On a powered prosthetic leg, sensor leads 2 mm thick hang slack behind a 17 mm round window in the knee bracket's outer cheek, and this part must stop a loop from swinging out through it. Measured from the knee axis, forward and up, the window's centre is at (25, -20) mm, and the flat, 7 mm thick cheek has M2 threads at (24, 1) and (30, -38). A round cap of 18 mm radius sits on the axis, a ledge crosses the cheek at -42 mm, a raised rim runs up the cheek's front from (45, -42) to (21.5, 24.5) mm, and trouser cloth slides over the outside; the part carries no load beyond a knock, and 5 are needed a year.

A strip between the two threads, 39.5 mm from hole to hole and 7 mm wide, widens over the window to a disc. A straight strip alone is not enough, for it splits the 17 mm opening into gaps of about 7 and 3 mm. The wider gap is still almost 17 mm long, so a loop of 2 mm lead that stands along the strip can swing out through it. The disc, of 20 mm diameter about (25, -20) mm, closes both gaps. It laps the opening's edge by 1.5 mm all round, and clears the front rim by 1.5 mm and the axle's cap by 4 mm.

I cut it by laser from 3 mm 7075-T6 sheet, since it is a flat outline with no bends. The ends are full rounds about the screws. The lower one ends at -41.5 mm, just clear of the ledge, and the upper one stays 2.5 mm from the axle's cap.

The 2.4 mm holes are countersunk to 4.5 mm, so the M2 heads lie flush and cloth has nothing to catch on. An M2 × 8 screw then has 5 mm of thread in the 7 mm cheek. The strip is tumbled to take off the laser's edge.

The part in CadQuery (millimetres):

```python
"""Lead keeper. Bars the outer cheek's large window, behind which the knee's leads hang slack."""

import math
import cadquery as cq

KEEPER_SCREWS, KEEPER_WIDE, KEEPER_T = [(24, 1), (30, -38)], 7, 3
KEEPER_DISC_AT, KEEPER_DISC_D = (25, -20), 20  # laps the 17 mm window by 1.5 all round

(x0, y0), (x1, y1) = KEEPER_SCREWS
length = math.hypot(x1 - x0, y1 - y0) + KEEPER_WIDE
angle = math.degrees(math.atan2(y1 - y0, x1 - x0))

disc = cq.Workplane("XY").center(*KEEPER_DISC_AT).circle(KEEPER_DISC_D / 2).extrude(KEEPER_T)

keeper = (
    cq.Workplane("XY")
    .center((x0 + x1) / 2, (y0 + y1) / 2)
    .slot2D(length, KEEPER_WIDE, angle)
    .extrude(KEEPER_T)
    .union(disc)
    .faces(">Z")
    .workplane(origin=(0, 0, KEEPER_T))
    .pushPoints(KEEPER_SCREWS)
    .cskHole(2.4, 4.5, 90)
)

result = keeper
```
